This is the tilting body of a welding robot's wrist. It carries the tool's roll gear and lets the torch hose in from behind. Datum: the point where tilt axis (y) and roll axis (x, toward the tool) cross.

- Fork: 88 mm between its cheeks
- Tilt drive at y = −40: register 56, twelve M4 threads on a 36 circle, screws only from inside
- Trunnion at y = +42: spigot 46 reaching in to y = 32, flange 61, six M3 on a 54 circle
- Roll gear at x = 62: spigot 64 x 28.5, flange 84, twelve M3 on a 74 circle; behind it a bevel wheel 55.7 across
- Hose 22, tilting ±130°, in a liner 30 wide and 80 high whose floor is at x = 11; two M4 at z = ±35 hold its coupling
- Greased gears, with inlet and outlet
- Mastering pins of 4 mm: for tilt, through the fork's +y cheek at x = 0, z = 36.5; for roll, from a gauge on the tool flange into the top (+z) of the nose at x = 46, y = 0
- Tilt torque 74 N m peak
- 60 a year

Both sides, the nose and the inside are seats for something, so a casting would still be milled almost all over. I mill it from a 6061-T6 block and paint it with the seats masked.

The body is 84 wide, which leaves 2 mm to each cheek. Its rear corners are rounded at 30 mm because it swings. The front is a round nose of 83, with 9.5 mm of wall round the 64 bore. Behind the bore a room of 58 clears the bevel wheel by just over 1 mm a side.

The tilt drive bolts to a 7 mm wall. Its screws go in through the trunnion's opening, which continues inward at 45. At 74 N m each of the twelve carries 74 / 0.018 / 12 = 340 N.

A slot 30.4 wide runs from the back to x = 11 over the full height, so the hose can swing both ways. Two M8 ports serve the grease. Reamed 4 mm holes take the mastering pins.

CAD program (build123d, mm):

```python
"""Wrist housing."""

import math
from collections import namedtuple
from build123d import *

LEAD_IN = 0.8  # chamfer at the mouth of a seat
EDGE = 0.5  # chamfer on turned edges
PITCH = {3: 0.5, 4: 0.7, 5: 0.8, 6: 1, 8: 1.25, 10: 1.5, 12: 1.75, 16: 2, 18: 1, 20: 2.5}  # ISO 261
TAP_DRILL = {3: 2.5, 4: 3.3, 5: 4.2, 6: 5, 8: 6.8, 10: 8.5, 12: 10.2, 16: 14, 18: 17, 20: 17.5}
CLEAR = {3: 3.4, 4: 4.5, 5: 5.5, 6: 6.6, 8: 9, 10: 11, 12: 13.5, 16: 18, 20: 22}  # ISO 273
ZERO_PIN = 4
CENTRE = ((0, 0),)
Holes = namedtuple("Holes", "name way level at d depth kind sink", defaults=("through", None))  # kind: through, blind, reamed, reamed through, tapped, tapped through
Seat = namedtuple("Seat", "name way floor top at d free fit", defaults=(0, False))  # d round each place and all between; free: what is open before the cut
Turned = namedtuple("Turned", "outside inside")  # steps (diameter, from z, to z); a cone has two diameters


def direction(way):
    return Vector(*(float(way[0] + "1") * (axis == way[1]) for axis in "XYZ"))


def point(way, level, at=(0, 0)):
    return Vector(*at[:"XYZ".index(way[1])], level, *at["XYZ".index(way[1]):])


def facing(way, level, at=(0, 0)):
    """The place on a face, with z out of it and x along the face's first coordinate."""
    return Location(Plane(point(way, level, at), x_dir=point(way, 0, (1, 0)), z_dir=direction(way)))


def ring(pcd, count, start=0.0, centre=(0, 0)):
    turns = [math.radians(start + 360 * k / count) for k in range(count)]
    return tuple((centre[0] + pcd / 2 * math.cos(t), centre[1] + pcd / 2 * math.sin(t)) for t in turns)


def corners(wide, high, centre=(0, 0)):
    return tuple((centre[0] + u * wide / 2, centre[1] + v * high / 2) for u, v in ((-1, -1), (1, -1), (1, 1), (-1, 1)))


def hull(way, level, circles):
    """The outline stretched round circles (u, v, radius), given anticlockwise."""
    def rim(circle, turn):
        return point(way, level, (circle[0] + circle[2] * math.cos(turn), circle[1] + circle[2] * math.sin(turn)))

    if len(circles) == 1:
        return Wire.make_circle(circles[0][2], Plane(facing("+" + way[1], level, circles[0][:2])))
    pairs = list(zip(circles, (*circles[1:], circles[0])))
    normals = [math.atan2(b[1] - a[1], b[0] - a[0]) - math.acos((a[2] - b[2]) / math.dist(a[:2], b[:2])) for a, b in pairs]
    edges = []
    for (a, b), this, after in zip(pairs, normals, (*normals[1:], normals[0])):
        edges.append(Edge.make_line(rim(a, this), rim(b, this)))
        edges.append(Edge.make_three_point_arc(rim(b, this), rim(b, this + (after - this) % math.tau / 2), rim(b, after)))
    return Wire(edges)


def prism(axis, start, end, circles, draft=0.0):
    """A body along an axis, with the outline of hull at start; it widens toward end by draft."""
    grow = abs(end - start) * math.tan(math.radians(draft))
    first = hull("+" + axis, start, circles)
    if not draft:
        return Solid.extrude(Face(first), point("+" + axis, end - start))
    if len(circles) == 1:
        return Solid.make_cone(circles[0][2], circles[0][2] + grow, abs(end - start), Plane(facing("+-"[end < start] + axis, start, circles[0][:2])))
    return Solid.make_loft([first, hull("+" + axis, end, [(u, v, r + grow) for u, v, r in circles])], ruled=True)


def rounds(at, d):
    return [(u, v, d / 2) for u, v in at]


def cutter(steps):
    """A body of revolution with steps (diameter, from z, to z)."""
    return Solid.revolve(half_section(Turned(steps, None), 0), 360, Axis.Z)


def mill(*seats):
    """Takes seats, pockets and faces out of the piece being built."""
    cuts = []
    for seat in seats:
        if seat.fit:
            steps = [(seat.d, -abs(seat.top - seat.floor), -LEAD_IN), ((seat.d, seat.d + 2 * LEAD_IN), -LEAD_IN, 0)]
            cuts.append(facing(seat.way, seat.top, seat.at[0]) * cutter(steps))
        else:
            cuts.append(prism(seat.way[1], seat.floor, seat.top, rounds(seat.at, seat.d)))
    add(cuts, mode=Mode.SUBTRACT, clean=False)


def drilled_depth(holes):
    return holes.depth + 2 * PITCH[holes.d] * (holes.kind == "tapped") if "tapped" in holes.kind else holes.depth


def drill(*patterns):
    """Takes hole patterns out of the piece being built."""
    cuts = []
    for holes in patterns:
        sink, mouth = holes.sink or (0, 0)
        steps = [(TAP_DRILL.get(holes.d), -drilled_depth(holes), -holes.depth), (holes.d, -holes.depth, -mouth), (sink, -mouth, 0)]
        hole = cutter([step for step in steps if step[1] < step[2]])
        cuts += [facing(holes.way, holes.level, at) * hole for at in holes.at]
    if cuts:
        add(cuts, mode=Mode.SUBTRACT)


def passage(port, length):
    """The drilled way on from a tapped port."""
    return Holes(port.name + " way", port.way, port.level, port.at, TAP_DRILL[port.d], length)


def contour(steps, inside=False, edge=EDGE):
    """Points (radius, z) along the steps of a turned piece, with every outer corner chamfered."""
    side, points = -1 if inside else 1, []
    sizes = [d if isinstance(d, tuple) else (d, d) for d, _, _ in steps]
    for k, ((first, last), (_, start, end)) in enumerate(zip(sizes, steps)):
        before = side * (first - sizes[k - 1][1]) > 2 * edge if k else True
        after = side * (last - sizes[k + 1][0]) > 2 * edge if k + 1 < len(steps) else True
        points += [(first / 2 - side * edge, start), (first / 2, start + edge)] if before and first and edge else [(first / 2, start)]
        points += [(last / 2, end - edge), (last / 2 - side * edge, end)] if after and last and edge else [(last / 2, end)]
    return [p for k, p in enumerate(points) if not k or p != points[k - 1]]


def half_section(shape, edge=EDGE):
    inside = shape.inside or [(0, shape.outside[0][1], shape.outside[-1][2])]
    return Face(Wire.make_polygon([(r, 0, z) for r, z in contour(shape.outside, edge=edge) + contour(inside, True, edge)[::-1]]))


Wave = namedtuple("Wave", "name ratio flange thick pcd screw body depth face output out_pcd out_screw shaft bore length input in_pcd in_screw grams")
J6_UNIT = Wave("sealed strain wave gear size 17 with hollow input shaft, 50 to 1, 16 N m", 50, 84, 7, 74, 3, 64, 28.5, 20, 54, 40, 3, 24, 19, 35.5, 32, 25.5, 3, 950)
J5_UNIT = Wave("sealed strain wave gear size 20 with input shaft, 80 to 1, 34 N m", 80, 90, 7, 81, 3, 70, 9, 18, 56, 36, 4, 12, 0, 29.5, 12, 0, 0, 900)
WAVE_SCREWS = 12


def wave_output_holes(unit):
    return Holes("output", "+Z", unit.face, ring(unit.out_pcd, WAVE_SCREWS), unit.out_screw, 2 * unit.out_screw, "tapped")


NIPPLE_THREAD = 8
PAD_Y = 58
J5_ZERO_R = 36.5
WRIST_W, WRIST_REAR, WRIST_ROUND, WRIST_NOSE, J6_SEAT = 84, -40, 30, 38, 62
J5_OUTPUT = J5_UNIT.face - PAD_Y
TRUNNION_PILOT = 46
TRUNNION_PCD = 54
TROUGH_X = 11
TROUGH_W = 30
WRIST_OUTLINE = corners(120, WRIST_W - 2 * WRIST_ROUND, (WRIST_REAR + WRIST_ROUND + 60, 0))
WRIST_SEATS = [Seat("reducer bore", "+X", J6_SEAT - J6_UNIT.depth - 1, J6_SEAT, CENTRE, J6_UNIT.body, 0, True),
               Seat("gear room", "+X", -20, J6_SEAT - J6_UNIT.depth - 1, CENTRE, 58),
               Seat("trunnion seat", "+Y", 12, WRIST_W / 2, CENTRE, TRUNNION_PILOT, 0, True),
               Seat("screw seats", "+Y", J5_OUTPUT + 7, 12, CENTRE, TRUNNION_PILOT - 1),
               Seat("hose slot", "-X", TROUGH_X, WRIST_REAR - 1, [(0, side * WRIST_W / 2) for side in (-1, 1)], TROUGH_W + 0.4),
               Seat("J5 pilot", "-Y", J5_OUTPUT, -WRIST_W / 2, CENTRE, J5_UNIT.output, 0, True)]
J6_CASE_HOLES = Holes("J6 reducer screws", "+X", J6_SEAT, ring(J6_UNIT.pcd, WAVE_SCREWS, 15), J6_UNIT.screw, 8, "tapped")
J5_OUTPUT_HOLES = Holes("J5 reducer screws", "-Y", J5_OUTPUT, wave_output_holes(J5_UNIT).at, CLEAR[J5_UNIT.out_screw], 7)
TRUNNION_HOLES = Holes("trunnion screws", "+Y", WRIST_W / 2, ring(TRUNNION_PCD, 6), 3, 8, "tapped")
SWIVEL_HOLES = Holes("swivel screws", "-X", TROUGH_X, ring(70, 2, 90), 4, 10, "tapped")
WRIST_GREASE = [Holes("J6 grease", way, side * WRIST_W / 2, [(24, -side * 14)], NIPPLE_THREAD, 11, "tapped") for way, side in (("-Z", -1), ("+Z", 1))]  # inlet and outlet
WRIST_ZERO = [Holes("J5 zero pin", "+Y", WRIST_W / 2, [(0, J5_ZERO_R)], ZERO_PIN, 8, "reamed"), Holes("J6 zero gauge", "+Z", (WRIST_W - 1) / 2, [(46, 0)], ZERO_PIN, 5, "reamed")]
WRIST_HOLES = [J6_CASE_HOLES, J5_OUTPUT_HOLES, TRUNNION_HOLES, SWIVEL_HOLES, *(passage(port, 20) for port in WRIST_GREASE), *WRIST_GREASE, *WRIST_ZERO]

with BuildPart() as housing:
    add(prism("Y", -WRIST_W / 2, WRIST_W / 2, rounds(WRIST_OUTLINE, 2 * WRIST_ROUND)))
    split(bisect_by=Plane.YZ.offset(WRIST_NOSE), keep=Keep.BOTTOM)
    add(prism("X", WRIST_NOSE, J6_SEAT, rounds(CENTRE, WRIST_W - 1)))
    mill(*WRIST_SEATS)
    drill(*WRIST_HOLES)

result = housing.part
```
